The steel door of a pump cabinet turns on two concealed hinges. On the door's side each hinge needs a bearing for its pin, set in the corner between the door's face and its folded right edge.

- Pivot: upright, 6.35 from the inner surface of both face and edge. The door is 1.52 mm sheet with an inside bend radius of 1.5.
- Pin: 6 mm, removable from above. Between its head and its clip there are 30 mm, which must also hold a fixed leaf of 3.04, powder coated on both faces, and a nylon washer of 1.6 below the bearing.
- Door: 7 kg, centre of mass 347 from the pivot, hinges 420 apart. That gives 69 × 347 ÷ 420 = 57 N sideways on each.
- Swing 115°, by hand, without lubrication.
- Needed: 1200 a year.

A plain round sleeve does this job, turned from S235, which welds readily to the door's sheet.

Its diameter of 12.7 follows from the pivot: with a radius of 6.35 it touches the face and the edge at once, so the corner itself places it for welding. Both lines of contact run almost its full length.

The bore is 6.2, which gives the 6 mm pin 0.2 of play and leaves a wall of 3.25 between weld and bore. The length is 24. With leaf and washer that makes 28.64 of the 30 available, so bare metal has 1.36 of end float. Powder takes some of it: about 0.08 on each end of the sleeve and each face of the leaf makes 0.32, which leaves 1.04 when coated. A sleeve of 25 would leave only 0.04, less than the leaf's sheet alone may vary, and the hinge could bind. Over the 24 the pressure on the pin is small: 57 ÷ (6 × 24) = 0.4 MPa, which suits a dry hinge.

All four edges have a 0.4 chamfer, so the pin enters easily and the lower end doesn't cut into the nylon washer. The sleeve is powder coated together with the door, its bore plugged to keep that play.

CAD program (OpenSCAD, mm):

```openscad
// Hinge knuckle.

$fn = 96;

knuckle_diameter = 12.7;
knuckle_length = 24;  // leaves 1.04 of end float when coated
knuckle_bore = 6.2;
chamfer = 0.4;
eps = 0.01;

module chamfered_cylinder(diameter, length, chamfer) {
    r = diameter / 2;
    rotate_extrude()
        polygon([
            [0, 0],
            [r - chamfer, 0],
            [r, chamfer],
            [r, length - chamfer],
            [r - chamfer, length],
            [0, length]
        ]);
}

module chamfered_bore(diameter, length, chamfer) {
    r = diameter / 2;
    rotate_extrude()
        polygon([
            [0, -eps],
            [r + chamfer + eps, -eps],
            [r, chamfer],
            [r, length - chamfer],
            [r + chamfer + eps, length + eps],
            [0, length + eps]
        ]);
}

difference() {
    chamfered_cylinder(knuckle_diameter, knuckle_length, chamfer);
    chamfered_bore(knuckle_bore, knuckle_length, chamfer);
}
```
